The foot of a robot arm, between a sloping steel plate and the first joint. Take z from the plate along the arm's axis.

Below, the plate has four M8 threads on Ø132 at 45° and two Ø6 pins, 7 mm proud, on the same circle at 90° and 270°. The one at 270° is a diamond pin, relieved along the line between the two. Bolts go in from above.

Above, the joint's cup has its mouth at z = 78. It is Ø98 inside and 11 deep, held by eight M4 countersunk screws through its side at z = 83.5, in pairs 12° either side of each quarter.

Also:
- inside, a cable's slack turn needs Ø96 up to z = 53, and the cable leaves upward on the axis;
- outside, a conduit clip with one M4 screw sits on a Ø112 surface at z = 33, at 200°;
- load 220 Nm bending and 175 Nm twist;
- 120 a year, indoors.

Seat, barrel and spigot must share one axis, and every face is round, so I turn the base from 6061-T6.

The flange is Ø149 × 16. The barrel is Ø112, which leaves an M8 cap head (Ø13 at radius 66) 3.5 mm of clearance. The bore is Ø98 for the cable's turn, so the barrel wall is 7 mm. From z = 62 to 70 it cones in to Ø84.

The spigot is Ø97.9 and 10.5 long, so the cup seats on the shoulder and not on the spigot's end. Its wall of 7 mm gives the M4 screws a full thread. Twist puts 175 / 0.049 / 8 = 450 N on each. Bending tries to lift the cup off the shoulder, and only the screws hold it down: up to 4 × 220 / (8 × 0.098) = 1,120 N on one, or 1,200 N together with the twist. An M4 of class 8.8 shears at about 8.8 × 0.6 × 800 = 4,200 N, so they hold. Bending gives 220,000 / 42,200 = 5 MPa in the spigot before its holes, so stiffness and threads set the wall, not strength. Two reamed holes, 8 deep, take the pins. One M4 thread through the barrel holds the clip.

The model, in build123d:

```python
"""Arm base."""

import math
from types import SimpleNamespace as Sizes
from build123d import *

BASE_HEIGHT = 150
SEAM_GAP = 0.5
PILOT = 0.1
LARGE = Sizes(
    name="Large", r=58, wall=4, front=60.5, neck=62, neck_r=56, neck_wall=6.5, blend=12, rim=44.5, slant=13,
    band=11, spigot=98, spigot_bore=84, cup=110, ring_bore=107.6, seat=107, floor=7, cord=2, radial=4, radial_length=12,
    radial_angles=[90 * k + a for k in range(4) for a in (-12, 12)],
    gear_length=36, gear_flange=10, gear_nose=85, gear_output=66, gear_pilot=70, hub=26, wave=12,
    gear_pcd=98, gear_screws=12, gear_screw=4, gear_screw_length=25, output_pcd=48, output_screw=8, output_screw_length=16,
    sleeve=88, sleeve_flange=5, rib=10, stator=76, stator_length=38, magnet=51, magnet_seat=28,
    magnet_length=30, rotor_hub=18, boss=42, web=8, stator_lift=-4, winding_room=1, plate=4.5,  # its windings reach over both bearings' bosses
    bearing="6805", bearing_bore=25, bearing_d=37, bearing_width=7, bearing_split=28.8,
    shaft_end=23, shaft_bore=19, tube=18, plate_rim=2.5, plate_hub=74,
    pillar=3, pillar_flats=5, pillar_pcd=82, pillar_low=24, pillar_high=10,
    star_tip=30, star_root=22, star_thick=3, solenoid=(14, 16, 10.5), solenoid_at=26.5, pin=5, solenoid_screw=3, solenoid_pitch=24,
    clutch=Sizes(d=37, hub=28, flat=0.8, flange=2.5, lining=1, washer=1.5, spring=3, free=5, newtons=150),
    encoder=36, board=100, lead_at=33, lead_hole=5, lead=1.9, cable=6, plug_at=40, bus_poles=8, bus_front=13, pegs=(-2.35, 2.35), aside=3.5,
    phases=Sizes(at=(8.4, 39.5), pitch=3, body=(12.5, 12.7, 7.4), plug=8, notch=(19.5, 34), pegs=(0,), kind="Micro-Fit 3.0", rating="two 8.5 A contacts a phase"),
    cap_top=75, cap_wall=3, cap_edge=4, groove=2.4, groove_pitch=5, ratio=120, rated=125, peak=150,
    grams=dict(case=900, output=380, wave=220, stator=690, rotor=255, solenoid=18), motor="420 W 1.35 Nm continuous, stack of 30, to 4000 rpm", gear="25")
SMALL = Sizes(
    name="Small", r=39, wall=3.5, front=50, neck=42, neck_r=37.5, neck_wall=5.5, blend=8, rim=28.5, slant=16,
    band=9.5, spigot=64, spigot_bore=53, cup=73, ring_bore=71.4, seat=70, floor=5, cord=1.5, radial=3, radial_length=10,
    radial_angles=[60 * k + 30 for k in range(6)],
    gear_length=26, gear_flange=6.5, gear_nose=55, gear_output=40, gear_pilot=44, hub=15, wave=8,
    gear_pcd=64, gear_screws=8, gear_screw=3, gear_screw_length=16, output_pcd=27, output_screw=4, output_screw_length=12,
    sleeve=57, sleeve_flange=3.5, rib=8, stator=48, stator_length=19, magnet=27, magnet_seat=17.5,
    magnet_length=13, rotor_hub=13, boss=None, web=7, stator_lift=2, winding_room=1.5, plate=6.5,
    bearing="6802", bearing_bore=15, bearing_d=24, bearing_width=5, bearing_split=17.9,
    shaft_end=13.5, shaft_bore=11, tube=10, plate_rim=2.5, plate_hub=46,
    pillar=2.5, pillar_flats=4, pillar_pcd=52, pillar_low=20, pillar_high=10,
    star_tip=18.5, star_root=13, star_thick=2, solenoid=(10, 11, 8), solenoid_at=16.5, pin=3, solenoid_screw=2, solenoid_pitch=17,
    clutch=Sizes(d=22, hub=17, flat=0.6, flange=1.5, lining=0.5, washer=1, spring=2, free=3.5, newtons=50),
    encoder=22, board=67, lead_at=20.3, lead_hole=3.2, lead=1.2, cable=3.5, plug_at=27, bus_poles=4, bus_front=6.5, pegs=(0,), aside=0.5,
    phases=Sizes(at=(4, 26), pitch=2.5, body=(11.5, 9.9, 6.1), plug=2.5, notch=(8.5, 22), pegs=(), kind="JST XH", rating="one 3 A contact a phase"),
    cap_top=57, cap_wall=2.5, cap_edge=3, groove=1.8, groove_pitch=4, ratio=100, rated=14, peak=28,
    grams=dict(case=335, output=130, wave=55, stator=150, rotor=35, solenoid=6), motor="100 W 0.32 Nm", gear="14")
BOARD = 1.6
READ_HEAD = 1.5
AIR_GAP = 0.5
WAVE_WASHER = 0.5
LIP = 1.5
BUS_PITCH = 3
for j in LARGE, SMALL:  # heights along the joint's axis
    j.z_cup = -j.front - SEAM_GAP - j.band
    j.z_output = j.z_cup + j.band + j.floor
    j.z_gear = j.z_output + j.gear_length
    j.z_rib = j.z_gear + j.sleeve_flange
    j.z_bearing = j.z_gear + 2 + LIP + WAVE_WASHER
    j.z_web = j.z_gear + 2 + j.web
    j.z_stator = j.z_web + j.stator_lift
    j.z_rotor = j.z_stator + (j.stator_length - j.rotor_hub) / 2  # where its hub lies on the shaft's collar
    j.z_pilot = j.z_stator + j.stator_length + j.winding_room
    j.z_sleeve = j.z_pilot + 1.5
    j.z_plate = j.z_pilot + j.plate
    j.z_rear_bearing = j.z_plate - LIP - j.bearing_width
    j.z_star = j.z_plate + j.solenoid[2] + 1.5
    j.z_clutch = j.z_star - j.clutch.lining - j.clutch.spring - 2 * j.clutch.washer
    j.z_hub = j.z_star + j.star_thick + j.clutch.lining + j.clutch.flange
    j.z_board = j.z_sleeve + j.plate_rim + j.pillar_low
    j.z_ring = j.z_board + BOARD + READ_HEAD + AIR_GAP
    j.z_boss = j.z_board + BOARD + j.pillar_high
    j.offset = j.neck - j.z_cup  # from one joint's axis to the next neck's
    j.stroke = j.star_thick + 0.7  # of the brake's pin
    j.header = BUS_PITCH * j.bus_poles / 2 + 3.7
    j.bus_line = (j.encoder + j.header) / 2 + 0.7  # how far from the axis the bus plugs lie
    j.gap = (j.sleeve / 2 + j.r - j.wall) / 2  # the loom's way between motor and wall
BASE_D, BASE_FLANGE, BASE_PCD = 149, 16, 132
STUB_AT = (-71, -26)
STUB_GRIP = 110
STUB_CLIP = 14
PITCH = {2: 0.4, 2.5: 0.45, 3: 0.5, 4: 0.7, 5: 0.8, 6: 1, 8: 1.25, 10: 1.5, 12: 1.75}
CLEAR = {2: 2.4, 2.5: 2.9, 3: 3.4, 4: 4.5, 5: 5.5, 6: 6.6, 8: 9, 10: 11, 12: 13.5}
CUT = Mode.SUBTRACT


def sin(a):
    return math.sin(math.radians(a))


def cos(a):
    return math.cos(math.radians(a))


def tan(a):
    return math.tan(math.radians(a))


def polar(r, a, z=0):
    return Vector(r * cos(a), r * sin(a), z)


def facing(at, out):
    """A place on a face, its z pointing out of the face."""
    return Plane(at, z_dir=out).location


def circle_of(pcd, count, z, way=1, start=0):
    return [facing(polar(pcd / 2, start + 360 * k / count, z), (0, 0, way)) for k in range(count)]


def radially(d, angles, z):
    return [facing(polar(d / 2, a, z), polar(1, a)) for a in angles]


def holes(places, d, depth, tap=False, sink=0, ream=False, blind=False, pitch=None):
    """Like holes that go into the faces at these places."""
    return Sizes(places=places, d=d, depth=depth, tap=tap, sink=sink, ream=ream, blind=blind, pitch=pitch or PITCH.get(d))


def tapped(places, d, depth, blind=False, pitch=None):
    return holes(places, d, depth, tap=True, blind=blind, pitch=pitch)


def drill(*sets):
    """Cuts the holes from the part that is being built; a blind thread has three pitches of core hole under it."""
    for h in sets:
        core = h.d - h.pitch if h.tap else h.d
        end = h.depth + (3 * h.pitch if h.tap and h.blind else 1 if h.ream and h.blind else 0)
        top = [(h.sink / 2, 0.3), (h.sink / 2, 0), (h.d / 2, (h.d - h.sink) / 2)] if h.sink else [(h.d / 2, 0.3)]
        foot = [(core / 2, -h.depth)] * h.tap + [(core / 2, -end), (0, -end - core / 2 / tan(59))] if h.blind else [(0, -h.depth)]
        wall = [] if h.blind and not h.tap else [(h.d / 2, -h.depth)]
        cutter = Solid.revolve(Face(Wire.make_polygon([(r, 0, z) for r, z in [(0, 0.3), *top, *wall, *foot]])), 360, Axis.Z)
        add([at * cutter for at in h.places], mode=CUT)


def outline(points, plane=Plane.XY):
    """A sketch through corners (u, v); a third number chamfers that corner, or rounds it if negative."""
    with BuildSketch(plane) as sketch:
        with BuildLine():
            Polyline(*[p[:2] for p in points], close=True)
        make_face()
        for u, v, size in (p for p in points if len(p) > 2):
            corner = sketch.vertices().sort_by_distance((u, v, 0))[0]
            chamfer(corner, size) if size > 0 else fillet(corner, -size)
    return sketch.sketch


def turned(points):
    """Half the section of a round piece, from corners (diameter, z)."""
    return outline([(d / 2, *rest) for d, *rest in points], Plane.XZ)


X = Vector(1, 0, 0)


def spigot_profile(j, z):
    """The spigot that the joint's cup slips over, standing on a shoulder at z."""
    return [(j.spigot - PILOT, z), (j.spigot - PILOT, z + j.band - SEAM_GAP, 0.5), (j.spigot_bore, z + j.band - SEAM_GAP)]


def spigot_holes(j, z, frame=Location()):
    return tapped([frame * at for at in radially(j.spigot - PILOT, j.radial_angles, z + j.band / 2)], j.radial, (j.spigot - j.spigot_bore) / 2 + 1)


BASE_BOLTS = circle_of(BASE_PCD, 4, 0, -1, 45)
BASE_DOWELS = circle_of(BASE_PCD, 2, 0, -1, 90)
STUB_SEAT = Rot(0, 0, math.degrees(math.atan2(STUB_AT[1], STUB_AT[0]))) * Pos(0, 0, BASE_HEIGHT - STUB_GRIP - STUB_CLIP / 2)
STUB_SCREW = [STUB_SEAT * facing(X * LARGE.neck_r, X)]
BASE_HOLES = [holes(BASE_BOLTS, CLEAR[8], BASE_FLANGE + 0.5), holes(BASE_DOWELS, 6.02, 8, ream=True, blind=True), spigot_holes(LARGE, BASE_HEIGHT + LARGE.z_cup),
              tapped(STUB_SCREW, 4, LARGE.neck_r - LARGE.spigot / 2 + 0.5)]

j, top = LARGE, BASE_HEIGHT + LARGE.z_cup
with BuildPart() as base:
    revolve(turned([(j.spigot, 0, 1), (BASE_D, 0, 1), (BASE_D, BASE_FLANGE, 1), (2 * j.neck_r, BASE_FLANGE), (2 * j.neck_r, top), *spigot_profile(j, top),
                    (j.spigot_bore, top - 8), (j.spigot, top - 16)]), Axis.Z)
    drill(*BASE_HOLES)

result = base.part
```
